At the driven end of a belt conveyor, one piece must hold both the roller's bearing and the gearmotor.

Datum is the roller's axis where it crosses the bed's side face; x points along the bed, away from the roller, and z outward. The bed's side is a 40 mm profile with an 8 mm T-slot at axis height. It starts at x 30 and takes M6 slot nuts. The bearing is a 6002 (32 outside, 9 wide), sits at z 0 to 9 on the roller and wants 0.15 mm of end play. The roller's keyed stub runs on to z 55, into the motor's hollow shaft.

The gearmotor weighs 5 kg, is held by four M6 screws on a 58 × 46 mm pattern about the axis, and reacts with 30 N m at peak. We need 20 a year.

Putting the bearing seat and the motor's threads in one plate keeps the hollow shaft in line with the roller. It is milled from 6061 aluminium, 12 mm thick. The seat is 9.15 mm deep from the inner side, which gives the end play and leaves a lip of 2.85 mm with a 27 mm hole to stop the outer ring. The same 12 mm gives the motor's M6 screws nearly two diameters of thread.

The plate is 81 mm high near its blunt end, which lies 42 mm beyond the axis and has rounded corners, and tapers to 40 mm at its tail, the height of the profile. It is 73 mm high at the axis and still 65 mm at the motor screws nearer the tail, so it surrounds their pattern.

Two M6 screws at x 60 and 110 clamp it to the slot. The motor's 30 N m over their 50 mm spacing make 600 N at each, which friction has to hold. The belt's pull comes on top, so the grip is to be tested. Because they sit in a slot, the roller can be set square before they are tightened.

Six screw holes let the plate carry the motor and be clamped to the bed. The motor's four M6 threads go right through, at x -29 and 29, 23 mm above and below the axis. The two clamping screws pass through 6.6 mm holes at axis height, at x 60 and 110. These are counterbored 11 mm wide and 6.5 mm deep from the outer side, so the 6 mm high heads lie below the face.

CAD program (build123d, mm):

```python
"""Gearmotor holder.

The origin is on the roller's axis, in the plate's outer face. x and z run opposite to the brief's:
the tail points to -x, and the face that lies on the bed's side is at z = 12.
"""

from collections import defaultdict, namedtuple
from build123d import *

X = Vector(1, 0, 0)
Z = Vector(0, 0, 1)
CUT = Mode.SUBTRACT
Bearing = namedtuple("Bearing", "name bore outside width ring")
B6002 = Bearing("6002", 15, 32, 9, 20.4)
LEAD_IN = 0.5
END_FLOAT = 0.3  # between a pair of bearings and their shoulders
HOLDER_T = 12
HOLDER_TAIL = 125
HOLDER_SCREWS = (60, 110)  # from the roller's axis toward the tail
Bore = namedtuple("Bore", "at way d depth blind tap tap_depth sink_d sink cone", defaults=(False, 0, 0, 0, 0, False))
HOLES = defaultdict(list)  # screw holes by piece, in its own coordinates
HOLES["Gearmotor holder"] = [
    # M6 threads for the gearmotor, right through
    *[Bore((x, y, 0), (0, 0, 1), 5, HOLDER_T, tap=6, tap_depth=HOLDER_T) for x in (-29, 29) for y in (-23, 23)],
    # Clearance for the M6 screws into the bed's slot, counterbored from the outer face
    *[Bore((-x, 0, 0), (0, 0, 1), 6.6, HOLDER_T, sink_d=11, sink=6.5) for x in HOLDER_SCREWS],
]


def at(origin=(0, 0, 0), z=Z, x=None):
    """A place with its z axis along z; on an upright face its y axis points up."""
    return Location(Plane(origin, x_dir=x or (X if abs(z.Z) > 0.999 else Z.cross(z)), z_dir=z))


def outline(*points):
    """A sketch through corners (x, y) or (x, y, radius)."""
    with BuildSketch() as sketch:
        Polygon(*[p[:2] for p in points], align=None)
        for x, y, radius in (p for p in points if len(p) == 3):
            fillet(sketch.vertices().sort_by_distance((x, y, 0))[0], radius)
    return sketch.sketch


def prism(points, z, mode=Mode.ADD):
    """An outline extruded from z[0] to z[1]."""
    extrude(Pos(0, 0, z[0]) * outline(*points), amount=z[1] - z[0], dir=Z, mode=mode)


def disc(d, span, centre=(0, 0, 0), axis=Z, mode=Mode.ADD):
    """A cylinder on an axis through centre, between two distances along it."""
    with Locations(at(Vector(centre) + axis * span[0], axis)):
        Cylinder(d / 2, span[1] - span[0], align=(Align.CENTER, Align.CENTER, Align.MIN), mode=mode)


def turned(profile, mode=Mode.ADD):
    """A half section of (diameter, z) points, revolved about z."""
    revolve(Plane.XZ * outline(*[(d / 2, z) for d, z in profile]), Axis.Z, mode=mode)


def seat(d, depth, mouth, way=-Z):
    """A bored seat with a lead-in at its mouth."""
    disc(d, (0, depth), mouth, way, CUT)
    with Locations(at(mouth, way)):
        Cone(d / 2 + LEAD_IN, d / 2, LEAD_IN, align=(Align.CENTER, Align.CENTER, Align.MIN), mode=CUT)


def drill(piece):
    """The piece's holes: clearance, counterbored, countersunk, reamed, or tapped and drawn at the thread's major diameter."""
    kinds = defaultdict(list)
    for hole in HOLES[piece]:
        kinds[hole._replace(at=None, way=None)].append(at(hole.at, Vector(hole.way)))
    for hole, spots in kinds.items():
        mouth = [(hole.d, 0)]
        if hole.tap:
            mouth = [(hole.tap, 0), (hole.tap, hole.tap_depth), (hole.d, hole.tap_depth)]
        if hole.sink:
            mouth = [(hole.sink_d, 0), (hole.d if hole.cone else hole.sink_d, hole.sink), (hole.d, hole.sink)]
        with BuildPart(mode=Mode.PRIVATE) as cutter:
            turned(list(dict.fromkeys([(0, 0), *mouth, (hole.d, hole.depth), (0, hole.depth + 0.3 * hole.d * hole.blind)])))
        with Locations(*spots):
            add(cutter.part, mode=CUT)


def roller_holder(side, half_h):
    prism([(side * -half_h, -half_h, 12), (side * HOLDER_TAIL, -20, 4), (side * HOLDER_TAIL, 20, 4), (side * -half_h, half_h, 12)], (0, HOLDER_T))
    seat(B6002.outside, B6002.width + END_FLOAT / 2, (0, 0, HOLDER_T))
    disc(B6002.outside - 5, (0, HOLDER_T), mode=CUT)


with BuildPart() as holder:
    roller_holder(-1, 42)
    drill("Gearmotor holder")

result = holder.part
```
